- One of two cheeks that hold the pivot pin of a wheel's swing arm, under the frame of an 800 kg mobile robot.
- It stands between a 4 mm floor plate and a cross tube. From the floor's top, the pin's axis is 45.5 mm up and the tube's underside 166 mm. The tube is 40 mm wide, centred over the pin, and runs parallel to it.
- The pin is 20 mm across. The other cheek's facing side is 151 mm away, and both holes must line up after the frame is welded.
- The frame is too large to go on a machine.
- Loads at the pin: 1.5 kN across it in any direction, and 1 kN along it.
- Painted, indoors. Yearly need: 600.

Position matters more here than strength. The lug is a flat 12 mm plate, laser-cut from S235, 60 mm wide and 166 mm high, so it meets floor and tube without trimming.

A 52 mm tab at its foot goes 4 mm down, through the floor. A slot there, cut in the same way, sets the distance to the other cheek, so the welder needs no measuring.

Welding still pulls the holes out of line. The 20 mm hole is therefore reamed to size afterwards, through both cheeks at once, with a hand-held jig instead of a machine. Cut at 20 mm, it would leave the reamer nothing to correct, so the laser cuts it at 18 mm, which leaves 1 mm all round. The other cheek's designer is asked for the same 18 mm hole. The jig then guides a 19.75 mm core drill ahead of the reamer.

The push along the pin bends the plate between floor and tube. The 4 mm floor is too thin to clamp the foot, so both ends count as hinged: 1,000 × 45.5 × 120.5 / 166 gives 33 N m at the pin, on a section beside the hole of (60 − 20) × 12² / 6 = 960 mm³, or 34 MPa. S235 yields at 235 MPa. Across the pin, 1,500 / (20 × 12) gives 6 MPa of bearing pressure.

The model, in build123d:

```python
"""Inner lug. The tab at its foot stands in the floor, whose cut edges set the width of the fork.

The origin is on the pin's axis, 45.5 mm above the floor's top, with y up and z toward the other cheek.
SKIRT_LOW (the floor's underside), WHEEL_R (the pin's axis) and RAIL_LOW (the tube's underside) are heights above the ground.
"""

from build123d import *

SKIRT_LOW = 52
WHEEL_R = 101.5
RAIL_LOW = 222
FLOOR_T = 4
FLOOR_TOP = SKIRT_LOW + FLOOR_T
LUG_W = 60
LUG_T = 12
LUG_TAB = 52
HOLE_D = 18  # as cut; reamed to 20 for the pin after welding, through both cheeks

with BuildPart() as p:
    with BuildSketch():
        with Locations((0, (FLOOR_TOP + RAIL_LOW) / 2 - WHEEL_R)):
            Rectangle(LUG_W, RAIL_LOW - FLOOR_TOP)
        with Locations((0, FLOOR_TOP - WHEEL_R)):
            Rectangle(LUG_TAB, 2 * FLOOR_T)
        Circle(HOLE_D / 2, mode=Mode.SUBTRACT)
    extrude(amount=LUG_T)

result = p.part
```
